This housing hangs under a lathe saddle and holds the gears that feed the carriage. From the rear left corner of the saddle's 405 x 174 mm underside, these run lengthwise (forward, down, in mm): a 34.8 mm leadscrew at 39, 100.5; a 32 mm feed sleeve at 39, 168; a worm shaft at 95.25, 168; and a 32 mm control hub at 39, 250. Across it (right, down) lie a 20 mm handwheel shaft at 42, 123, a 26 mm rack pinion shaft at 82.5, 69, a worm wheel's 32 mm hub at 175.85, 102, and 16 mm lever shafts at 186, 171 and 356, 100.5; the pinion takes 4,000 N 22 mm behind the rear edge, 42 mm wide half nuts on the leadscrew take about 4,700 N, 1.5 L of oil must stay in, chips and coolant must stay out, and 300 are made a year.

Nine axes in two directions have to stay true to each other under 4,000 N, so one casting has the bores for all of them. Sand-cast iron forms the box, its inner walls and its bosses together and suits 300 a year; it is stress-relieved before the bores are machined.

The box's main opening is at the top. Most gears go in there, and the saddle then closes it against chips.

- **Rack pinion:** its load acts 22 mm behind the rear edge, so its 26 mm bore runs through 134 mm of boss and wall. The leadscrew's 38 mm hole passes below and breaks 0.5 mm into this bore, 39 mm from the rear face. The window, about 7 x 9 mm, costs under 2% of the bearing area, and the shaft clears the leadscrew by 1.1 mm; the window's edge must be deburred.
- **Worm wheel:** an inner wall, 22 mm thick, carries its hub close to the teeth.
- **Half nuts:** they slide up and down in a guide 42.4 mm wide.
- **Control hub:** a lug under the right end carries it.
- **Oil:** 1.5 L over a floor of 369 x 148 mm stands about 30 mm deep. The leadscrew's holes begin 86 mm above the floor and need no seals to keep it in; how much coolant enters there is to be tested. The feed sleeve lies lower, so the 18 mm end walls have seats for lip seals round it.
- **Rear wall:** two 32 mm holes, by which the handwheel's and the worm wheel's shafts go in, and a 16 mm hole for a tap would let chips and coolant in. Once the shafts are in, rubber-covered sealing caps are pressed into all three, flush with the rear face; they are at most 7 mm deep, and the wall is at least 12 mm thick. The 20 mm hole below the oil's surface has a screw plug.
- **Carriage lock's slot:** it is 30.4 mm wide and open at the top, so that the wall can rise past the lock's block. The block fills it to within 0.2 mm at each side, but leaves 23 mm open above. The block's designer is asked to glue a strip of soft closed-cell nitrile foam, which soaks up neither coolant nor oil, on top of it, 31 mm wide, 12 mm thick and 24 mm high. The saddle squeezes the strip by 1 mm, so it stays shut when the block drops 0.2 mm on release.

The part in CadQuery (millimetres):

```python
"""Apron. x runs to the right, y to the rear and z up; the rear left corner of the saddle's underside lies at (1205, -156, 868)."""

import math
import cadquery as cq


def polar(radius, angle, centre=(0, 0)):
    return centre[0] + radius * math.cos(math.radians(angle)), centre[1] + radius * math.sin(math.radians(angle))


def heading(a, b):
    return math.degrees(math.atan2(b[1] - a[1], b[0] - a[0]))


def between(a, to_a, b, to_b, side):
    """The centre of an idler at given distances from two shafts."""
    apart = math.dist(a, b)
    return polar(to_a, heading(a, b) + side * math.degrees(math.acos((to_a**2 + apart**2 - to_b**2) / (2 * to_a * apart))), a)


def about(middle, size):
    return middle - size / 2, middle + size / 2


def grid(us, vs):
    return [(u, v) for u in us for v in vs]


def size(span):
    return span[1] - span[0]


def inset(span, by):
    return span[0] + by, span[1] - by


RUN = 0.05
PRESS = 0.02
K5 = 0.01
END_PLAY = 0.2
THRUST = {51102: (15, 28, 9), 51104: (20, 35, 10)}
SHEAR_Z = 835
ROD_Y = -195
LEAD_AXIS = (ROD_Y, 767.5)
FEED_AXIS = (ROD_Y, 700)
CONTROL_AXIS = (ROD_Y, 618)
HEAD_Y = (-240, 300)
FEED_W = 12
LEVER_SWING = 44
HUB_SHANK = 95
SHORT_SHANK = 60
DETENT_R = 16
DETENT_ANGLE = 225
BOX_Y = (-350, -125)
CARRIAGE_X = 1358
APRON_X, APRON_Y, APRON_Z, APRON_END = (1205, 1610), (-330, -156), (650, 868), 18
APRON_BOLTS = grid(inset(APRON_X, 9), (-305, -225))
APRON_DOWELS = grid(inset(APRON_X, 9), [-265])
LOCK_AT = (1569, -176)
OIL_PUMP_AT = (1500, 886)
SUCTION_AT = (OIL_PUMP_AT[0], -306)
PINION_AT, WHEEL_AT, SELECTOR_AT, CROSS_AT = (1287.5, 799), (1247, 745), (1380.85, 766), (CARRIAGE_X, 899)
CROSS_IDLER = between(SELECTOR_AT, 90, CROSS_AT, 58.5, -1)
RACK_WHEEL_Y, SELECTOR_SHIFT, INNER_WALL_Y = -314, 13.5, (-243, -221)
WORM_AXIS = (-251.25, 700)
ROD_GEAR_X = 1484
WORM_RIB_X = (1334, 1354)
WORM_PLUG_D = 40
SLEEVE_D = 32
SLEEVE_END_D = 30
SLEEVE_SEAL = (47, 7)
FEED_PIVOT = (-356, 827)
FEED_LEVER_X = 1392.5
WHEEL_BOSS_Y = -388
APRON_GLASS, APRON_PLUG, TRIP_AT, TRIP_Y = (1582, 704), (1424, 670), (1452, 622), (-230.5, -220.5)
TRIP_FINGER_Y = (-269.7, -261.7)
TRIP_WELL = ((1428, 1472), (-275, -260.5))
TRIP_WELL_Z = 604
TRIP_FRONT = -289
THREAD_DIAL_SCREWS = grid((-248,), (795, 825))
CONTROL_STOP_R = 21
CONTROL_LUG = 24
GATE_PIN = (6, 30)
GATE_PIN_OUT = 12
LEVERS = {"range lever": (454, HEAD_Y[0], 1043, 6, 1), "reverse lever": (241, HEAD_Y[0], 970, -8, 1), "coarse lever": (354, HEAD_Y[0], 970, -8, 1),
          "double lever": (184, BOX_Y[0], 812, 43, 1), "fourfold lever": (291, BOX_Y[0], 812, -22, -1), "leadscrew lever": (415, BOX_Y[0], 812, -22, 1),
          "half nut lever": (1561, APRON_Y[0], LEAD_AXIS[1], -74, 1), "clutch lever": (1391, APRON_Y[0], 697, -65, 1)}
APRON_LEVERS = list(LEVERS)[6:]
LEVER_X = {name: lever[0] for name, lever in LEVERS.items()}
HALF_NUT_X = LEVER_X["half nut lever"]
CLUTCH_CRANK_R = 24
INTERLOCK_AXIS = (-322, LEAD_AXIS[1])


def plane(axis, span):
    """The workplane from which a positive extrusion fills the span."""
    if axis == "x":
        return cq.Workplane("YZ", origin=(min(span), 0, 0))
    if axis == "y":
        return cq.Workplane("XZ", origin=(0, max(span), 0))
    return cq.Workplane("XY", origin=(0, 0, min(span)))


def prism(axis, span, points):
    return plane(axis, span).polyline(points).close().extrude(abs(size(span)))


def pad(axis, span, us, vs, radius=0):
    """A rectangular pad; a radius rounds its four corners."""
    body = plane(axis, span).moveTo(sum(us) / 2, sum(vs) / 2).rect(abs(size(us)), abs(size(vs))).extrude(abs(size(span)))
    return body.edges("|" + axis.upper()).fillet(radius) if radius else body


def block(xs, ys, zs):
    return pad("z", zs, xs, ys)


def boss(axis, span, spots, d):
    return plane(axis, span).pushPoints(spots).circle(d / 2).extrude(abs(size(span)))


def lever_at(name):
    return LEVERS[name][0], LEVERS[name][2]


def lever_middle(name):
    return LEVERS[name][3] - LEVERS[name][4] * LEVER_SWING / 2


def lever_stop(name):
    return polar(DETENT_R, lever_middle(name), lever_at(name))


def lever_seats(names, deep):
    """The bore, stop pin hole and two detent dimples of each lever."""
    face = LEVERS[names[0]][1]
    dimples = [polar(DETENT_R, lever_middle(n) + DETENT_ANGLE + s * LEVER_SWING / 2, lever_at(n)) for n in names for s in (-1, 1)]
    return (
        boss("y", (face, face + deep), [lever_at(n) for n in names], 16)
        .union(boss("y", (face, face + 8), [lever_stop(n) for n in names], 5 - K5))
        .union(boss("y", (face, face + 2), dimples, 4))
    )


def clutch_pin_at():
    return polar(CLUTCH_CRANK_R, LEVER_SWING / 2 - 90, lever_at("clutch lever"))


def control_stop():
    return polar(CONTROL_STOP_R, 90, CONTROL_AXIS)


APRON_SUMP, HALF_NUT_GUIDE = ((1323, 1509), (APRON_Y[0] + 4, -200)), (718, 815)

(x0, x1), (y0, y1), (z0, z1) = APRON_X, APRON_Y, APRON_Z
xs, front, back, floor = inset(APRON_X, APRON_END), y0 + 14, y1 - 12, z0 + 12

cavity = (
    prism("z", (floor, z1), [(xs[0], front), (xs[1], front), (xs[1], back), (WORM_RIB_X[1], back), (WORM_RIB_X[1], back - 14), (xs[0], back - 14)])
    .edges("|Z").edges("<X or >X or >Y").fillet(4)
)
control_lug = pad("x", (x1 - CONTROL_LUG, x1), about(ROD_Y, 60), (590, z0)).edges("|X and <Z").fillet(12)

apron = (
    block(APRON_X, APRON_Y, APRON_Z).edges("|Z and <Y").fillet(4)
    .cut(cavity)
    .union(pad("z", (z0 - 12, z0), *APRON_SUMP, 6))
    .union(control_lug)
    .union(pad("y", (TRIP_FRONT, TRIP_Y[0] - 3), inset(TRIP_WELL[0], -7), (TRIP_WELL_Z - 7, z0), 10))  # the trip finger works in a closed well
    .union(boss("y", (TRIP_Y[0] - 3, TRIP_Y[0] - END_PLAY), [TRIP_AT], 26))
    .cut(pad("z", (TRIP_WELL_Z, floor), *TRIP_WELL, 3))
    .cut(pad("z", (z0, floor), (1366, TRIP_WELL[0][1]), (-286, -257), 4))
    .union(boss("y", (TRIP_FINGER_Y[1] + END_PLAY, TRIP_WELL[1][1]), [TRIP_AT], 26))
)

rib = (ROD_GEAR_X + 2 * FEED_W + END_PLAY, ROD_GEAR_X + 3 * FEED_W)
apron = (
    apron
    .union(block((xs[0], ROD_GEAR_X - 2), INNER_WALL_Y, (724, 850)))
    .union(block((xs[0], WORM_RIB_X[1]), INNER_WALL_Y, (floor, 724)))
    .union(block(WORM_RIB_X, (-272, back), (floor, 718)))
    .union(block(WORM_RIB_X, (INNER_WALL_Y[0], back), (floor, 850)))
    .union(block(rib, (INNER_WALL_Y[1], back), (floor, 730)))
    .union(block((ROD_GEAR_X - 12, ROD_GEAR_X - 2), (-276, INNER_WALL_Y[1]), (floor, 730)))
    .union(pad("z", (floor + 10, z1), about(SUCTION_AT[0], 24), (y0 + 4, SUCTION_AT[1] + 10), 6))
    .cut(boss("z", (floor + 10, z1), [SUCTION_AT], 6))
    .union(block((HALF_NUT_X - 39, xs[1]), (-194, back), HALF_NUT_GUIDE))
    .cut(block(about(HALF_NUT_X, 42.4), (-194, back), HALF_NUT_GUIDE))
    .cut(block(about(HALF_NUT_X, 54 + RUN), (back - 12 - RUN, back), (HALF_NUT_GUIDE[0], z1)))
    .cut(block(about(LOCK_AT[0], 30.4), (back, y1), (SHEAR_Z - 14 - END_PLAY, z1)))  # a foam strip on the lock's block shuts its top
    .union(boss("y", (WHEEL_BOSS_Y, RACK_WHEEL_Y - END_PLAY), [WHEEL_AT], 46))
    .union(boss("y", (WHEEL_BOSS_Y, y0), [WHEEL_AT], 72))
    .union(boss("y", (y0 - 18, RACK_WHEEL_Y - END_PLAY), [PINION_AT], 44))
    .union(boss("y", (RACK_WHEEL_Y + 24 + END_PLAY, back), [PINION_AT], 42))
    .union(boss("y", (y0 - 6, y0), [SELECTOR_AT], 70))
    .union(boss("y", (front, RACK_WHEEL_Y - 0.1), [SELECTOR_AT], 36))
    .union(boss("y", (front, RACK_WHEEL_Y + 2 * SELECTOR_SHIFT + 0.9), [CROSS_IDLER], 25))
)

for x in about(FEED_LEVER_X, 26 + END_PLAY):  # cheeks of the feed lever
    cheek = prism("x", about(x, 10), [(y0, FEED_PIVOT[1] - 16), (FEED_PIVOT[0] - 13, FEED_PIVOT[1] - 13), (FEED_PIVOT[0] - 13, FEED_PIVOT[1] + 13), (y0, FEED_PIVOT[1] + 16)])
    apron = apron.union(cheek.edges("|X and <Y").fillet(11))

apron = (
    apron
    .cut(boss("x", about(FEED_LEVER_X, 38), [FEED_PIVOT], 8 - PRESS))
    .cut(boss("y", (WHEEL_BOSS_Y, front + 4), [WHEEL_AT], 20))
    .cut(boss("y", (INNER_WALL_Y[0], y1), [WHEEL_AT], 32))  # a sealing cap shuts it at the rear
    .cut(boss("y", (y0 - 8, RACK_WHEEL_Y), [PINION_AT], 20))
    .cut(boss("y", (RACK_WHEEL_Y, y1), [PINION_AT], 26))
    .cut(boss("y", (y0 - 6, RACK_WHEEL_Y), [SELECTOR_AT], 20))
    .cut(boss("y", (INNER_WALL_Y[0], y1), [SELECTOR_AT], 32))  # capped too
    .cut(boss("y", (-306, -280), [CROSS_IDLER], 12))
    .cut(boss("y", (INNER_WALL_Y[0], y1), [CROSS_IDLER], 16))  # the way of its tap, capped too
    .cut(boss("y", about(y0 + HUB_SHANK - 6, 15), [lever_at("half nut lever")], 87))
    .union(boss("y", (front, y0 + HUB_SHANK - 12 - END_PLAY), [lever_at("half nut lever")], 30))
    .union(boss("y", (front, y0 + SHORT_SHANK - 12 - END_PLAY), [lever_at("clutch lever")], 30))
    .cut(lever_seats(APRON_LEVERS, HUB_SHANK - 12))
    .cut(boss("y", (back, y1), [clutch_pin_at()], 20))  # the crank's pin goes in here
    .cut(boss("x", APRON_X, [LEAD_AXIS], 38))
    .cut(boss("x", (x0, rib[0]), [FEED_AXIS], SLEEVE_D))
    .cut(boss("x", (rib[0], x1), [FEED_AXIS], SLEEVE_END_D))
)

for seat in ((x0, x0 + SLEEVE_SEAL[1] + 1), (x1 - SLEEVE_SEAL[1], x1)):
    apron = apron.cut(boss("x", seat, [FEED_AXIS], SLEEVE_SEAL[0]))
apron = apron.cut(boss("x", (x1 - CONTROL_LUG, x1), [CONTROL_AXIS], 32))
for span, d in ((WORM_RIB_X, THRUST[51102][0]), ((WORM_RIB_X[1], xs[1]), 32), ((xs[1], x1), WORM_PLUG_D)):
    apron = apron.cut(boss("x", span, [WORM_AXIS], d))

apron = (
    apron
    .cut(boss("x", (SELECTOR_AT[0], x1), [INTERLOCK_AXIS], 6))
    .cut(boss("x", (x1 + GATE_PIN_OUT - GATE_PIN[1], x1), [control_stop()], GATE_PIN[0] - K5))
    .cut(boss("x", (x1 - 14, x1), THREAD_DIAL_SCREWS, 6))
    .cut(boss("y", (TRIP_FINGER_Y[1], TRIP_Y[0]), [TRIP_AT], 16))
    .cut(boss("y", (TRIP_FRONT, TRIP_WELL[1][0]), [TRIP_AT], 20))
    .cut(boss("y", (y0, front), [(FEED_LEVER_X, FEED_PIVOT[1])], 8))
    .cut(boss("y", (y0, front), [APRON_PLUG], 12))
    .cut(pad("y", (y0, y0 + 4), about(APRON_GLASS[0], 26), about(APRON_GLASS[1], 66), 12.9))
    .cut(boss("y", (y0, front), grid([APRON_GLASS[0]], about(APRON_GLASS[1], 40)), 8))
    .cut(boss("z", (z1 - 22, z1), APRON_BOLTS, 8))
    .cut(boss("z", (z1 - 18, z1), APRON_DOWELS, 10 - K5))
)

result = apron
```
